This pedestal carries a sprue picker on a press platen and holds the joint on which its upper body swivels by hand. Measured from the platen face on the swivel axis, with y to the rear, six M10 bolts with 25 mm washers stand at x ±68 and y −101, −51 and −21, with 4 mm of sideways adjustment each way; a 12 mm steel plate of 88 mm radius, cut off at x ±74 and at y 59, lies on top at z 123, held by four M6 screws at (±22, ±30). An M16 stud passes down the axis and must not turn: the flats on its 25 mm neck are 20 mm apart, and a 40 mm washer is drawn up 14 mm below the top face by a lever whose 14 mm arm lies 46 mm below that face and sweeps from 22° left to 26° right of straight back. The arm's stop brings 860 N sideways, 487 mm ahead and 540 mm up, every cycle. 400 a year.

A hollow post between two flanges suits a sand casting in A356 at 400 a year. One core leaves 6 mm walls, an open underside through which the lever's nut is run on, and a rear window 76 mm wide; the lever's sweep needs about 67.

The foot is 14 mm thick. Its slots are 19 by 11 mm, for the adjustment. Draft of 1.2° would tilt the washers, so a level land is milled along each row at 13 mm. The front bolt of each row stands 55 mm from the post and takes little of the side load, which lifts each of the other two, 18 mm from the post, by 860 × 540 / (2 × 152) = 1.5 kN and bends a 30 mm strip of foot to about 33 MPa.

The top flange is 16 mm thick, with a slot of 36 by 20.2 mm that holds the stud's flats. The post flares 12 mm outward under it. The flange covers four of the bolts, which must be tightened from the side; I accept that.

The part in build123d (millimetres):

```python
"""Pedestal."""

import math
from collections import namedtuple
from build123d import *

Y = Vector(0, 1, 0)
Z = Vector(0, 0, 1)
LOW = (Align.CENTER, Align.CENTER, Align.MIN)
CUT, KEEP = Mode.SUBTRACT, Mode.INTERSECT
SIDES = (-1, 1)
PITCH = {3: 0.5, 4: 0.7, 5: 0.8, 6: 1, 8: 1.25, 10: 1.5, 16: 2}  # ISO metric coarse
CLEAR = {3: 3.4, 4: 4.5, 5: 5.5, 6: 6.6, 8: 9, 10: 11}  # ISO 273 medium
CAP_HEAD = {3: 5.5, 4: 7, 5: 8.5, 6: 10, 8: 13, 10: 16}  # ISO 4762
DRAFT, STOCK, LEAD_IN = 1.2, 2, 0.5  # castings: degrees, machining stock; chamfer of seats
Bore = namedtuple("Bore", "at along d depth pitch head sink fit blind", defaults=(0, 0, 0, False, False))


def tapped(at, along, d, depth, pitch=0, blind=True):
    return Bore(Vector(at), along, d, depth, pitch or PITCH[d], blind=blind)


def clear(at, along, d, depth, sink=0):
    return Bore(Vector(at), along, CLEAR[d], depth, head=CAP_HEAD[d] + 1 if sink else 0, sink=sink)


def plain(at, along, d, depth, fit=False, blind=False):
    return Bore(Vector(at), along, d, depth, fit=fit, blind=blind)


FOOT_X, FOOT_FRONT, FOOT_CORNER, FOOT_REAR, FOOT_T = 84, -120, 14, 56, 14
SLOT_X, SLOT_Y, SLOT_L, SLOT_W, SLOT_SEAT = 68, (-101, -51, -21), 19, CLEAR[10], 13  # six slots for M10 platen bolts
FOOT_SLOTS = [(s * SLOT_X, y) for s in SIDES for y in SLOT_Y]  # each has its bolt
SPOT_W = 26
LAND_X, LAND_R = SLOT_X - (SLOT_L - SLOT_W + SPOT_W) / 2, 50  # a level land takes the draft off under each row of washers: its inner edge and its run-out
POST_X, POST_FRONT, POST_CORNER, POST_REAR, PEDESTAL_H, WALL = 50, -62, -48, 54, 123, 6
FLANGE_R, FLANGE_X, FLANGE_REAR, FLANGE_T, BAND_T = 88, 74, 59, 16, 12
FLARE = (12, 40)  # of the post under its flange: out and up
STUD_SLOT = (36, 20.2)
WASHER_SEAT = 14
LEVER_WASHER = (17, 40, 6)
WINDOW_X, LEVER_WINDOW = 38, (32, 90)  # the lever comes out at the pedestal's back
BAND_SCREWS = [clear((a * 22, b * 30, BAND_T), -Z, 6, BAND_T, sink=6.6) for a in SIDES for b in SIDES]
PEDESTAL_HOLES = [tapped((h.at.X, h.at.Y, PEDESTAL_H), -Z, 6, FLANGE_T + 2, blind=False) for h in BAND_SCREWS]
WASHER_SPOT = [plain((0, 0, PEDESTAL_H - FLANGE_T - STOCK), Z, LEVER_WASHER[1] + 2, FLANGE_T + STOCK - WASHER_SEAT, blind=True)]
FOOT_RIB = 6


def block(xs, ys, zs, mode=Mode.ADD):
    with Locations((min(xs), min(ys), min(zs))):
        Box(*(max(v) - min(v) for v in (xs, ys, zs)), align=(Align.MIN,) * 3, mode=mode)


def barrel(at, along, d, length, mode=Mode.ADD):
    with Locations(Plane(at, z_dir=along)):
        Cylinder(d / 2, length, align=LOW, mode=mode)


def lead_in(at, along, d):
    with Locations(Plane(at, z_dir=along)):
        Cone(d / 2 + LEAD_IN, d / 2 - LEAD_IN, 2 * LEAD_IN, align=LOW, mode=CUT)


def drill(holes):
    for h in holes:
        barrel(h.at, h.along, h.d, h.depth, CUT)
        if h.pitch and h.blind:
            barrel(h.at, h.along, h.d - h.pitch, h.depth + 3 * h.pitch, CUT)
        if h.head:
            barrel(h.at, h.along, h.head, h.sink, CUT)
        if h.fit and h.d >= 16:
            lead_in(h.at, h.along, h.d)


def front(y):
    """The plane at y, sketched in x and z; its normal is -y."""
    return Plane.XZ.offset(-y)


def shape(plane, points, radius=0):
    """A polygon with rounded corners; a third number on a point is that corner's own radius."""
    with BuildSketch() as outline:
        Polygon(*[p[:2] for p in points], align=None)
        for p in points:
            if r := p[2] if len(p) > 2 else radius:
                fillet(outline.vertices().sort_by_distance((*p[:2], 0))[0], r)
    face = outline.sketch.face()
    return plane * (face if face.normal_at().Z > 0 else -face)


def both_sides(half):
    """An outline from its right half."""
    return half + [(-p[0], *p[1:]) for p in half[::-1] if p[0]]


def rectangle(us, vs):
    return [(us[0], vs[0]), (us[1], vs[0]), (us[1], vs[1]), (us[0], vs[1])]


def drafted(outline, reach=120, mode=Mode.ADD):
    """Draws an outline out to both sides of the mould's parting."""
    extrude(outline, amount=reach, both=True, taper=DRAFT, mode=mode)


def flange_plan(z, rear=FLANGE_R):
    with BuildSketch(Plane.XY.offset(z)) as plan:
        Circle(FLANGE_R)
        Polygon(*both_sides([(0, -FLANGE_R - 1), (FLANGE_X, -FLANGE_R - 1), (FLANGE_X, rear - FLANGE_X * math.tan(math.radians(DRAFT))), (0, rear)]), align=None, mode=KEEP)
    return plan.sketch


def blend(plan, z, size):
    """The cove round a post, where it stands on a flange at z."""
    loft([plan(z - 1, -size), plan(z + 0.4 * size, -0.3 * size), plan(z + 1.5 * size, 0.3)])


def cast_slab(plan, z0, z1):
    """A flange or foot: its plan, thinning from the parting outward."""
    with BuildPart() as slab:
        extrude(plan, amount=z1 - z0, dir=Z)
        drafted(shape(Plane.YZ, rectangle((-200, 200), (z0, z1))), mode=KEEP)
    return slab.part


def post_plan(z, inset):
    x, lean = POST_X - inset, POST_X * math.tan(math.radians(DRAFT))
    with BuildSketch(Plane.XY.offset(z)) as plan:
        with BuildLine():
            ThreePointArc((-x, POST_CORNER + inset), (0, POST_FRONT + inset), (x, POST_CORNER + inset))
            Polyline((x, POST_CORNER + inset), (x, POST_REAR - inset - lean), (0, POST_REAR - inset), (-x, POST_REAR - inset - lean), (-x, POST_CORNER + inset))
        make_face()
        fillet([v for v in plan.vertices() if abs(v.X) > 1], 12 - inset)
    return plan.sketch


def window(y, levels):
    return shape(front(y), rectangle((-WINDOW_X, WINDOW_X), levels), 10)


def pedestal_core(foot_print=STOCK + 2, window_print=0):
    with BuildPart() as core:
        extrude(post_plan(-foot_print, WALL), amount=PEDESTAL_H - FLANGE_T + foot_print, dir=Z)
        fillet(core.faces().sort_by(Axis.Z)[-1].edges(), 4)
        extrude(window(POST_REAR - 3 * WALL, LEVER_WINDOW), amount=3 * WALL + FLANGE_REAR - POST_REAR + window_print, dir=Y)
    return core.part


def pedestal_pattern():
    raw = STOCK + 1
    lean = FOOT_X * math.tan(math.radians(DRAFT))
    foot = both_sides([(0, FOOT_FRONT - lean, 0), (FOOT_X, FOOT_FRONT), (FOOT_X, FOOT_CORNER), (POST_X + 4, FOOT_REAR), (0, FOOT_REAR + lean, 0)])
    with BuildPart() as pattern:
        add(cast_slab(shape(Plane.XY.offset(-raw), foot, 10), -raw, FOOT_T + 1))
        extrude(post_plan(FOOT_T - 4, 0), amount=PEDESTAL_H - FOOT_T, dir=Z)
        blend(post_plan, FOOT_T, 3)
        with BuildPart(mode=Mode.PRIVATE) as flare:
            loft([post_plan(PEDESTAL_H - FLANGE_T - FLARE[1], 0.5), post_plan(PEDESTAL_H - FLANGE_T + 2, -FLARE[0])])
            extrude(flange_plan(0, FLANGE_REAR - 1), amount=PEDESTAL_H, dir=Z, mode=KEEP)
        add(flare.part)
        add(cast_slab(flange_plan(PEDESTAL_H - FLANGE_T - 1, FLANGE_REAR), PEDESTAL_H - FLANGE_T - 1, PEDESTAL_H + raw))
        drafted(shape(Plane.YZ, [(POST_FRONT + 4, FOOT_T - 2), (POST_FRONT - 30, FOOT_T - 2), (POST_FRONT + 4, FOOT_T + 36)]), FOOT_RIB / 2)
    return pattern.part


with BuildPart() as pedestal:
    add(pedestal_pattern())
    add(pedestal_core(), mode=CUT)
    block((-200, 200), (-200, 200), (0, PEDESTAL_H), KEEP)
    with BuildSketch():
        with Locations(*FOOT_SLOTS):
            SlotOverall(SLOT_L, SLOT_W)
    extrude(amount=FOOT_T + 2, mode=CUT)
    with BuildSketch(Plane.XY.offset(SLOT_SEAT)):  # lands for the bolts' washers
        with Locations(*[(s * (LAND_X + LAND_R), (SLOT_Y[0] + SLOT_Y[-1]) / 2) for s in SIDES]):
            SlotCenterToCenter(SLOT_Y[-1] - SLOT_Y[0], 2 * LAND_R, rotation=90)
    extrude(amount=5, mode=CUT)
    with BuildSketch(Plane.XY.offset(PEDESTAL_H)):
        SlotOverall(*STUD_SLOT)
    extrude(amount=-FLANGE_T, mode=CUT)
    drill(PEDESTAL_HOLES + WASHER_SPOT)

result = pedestal.part
```
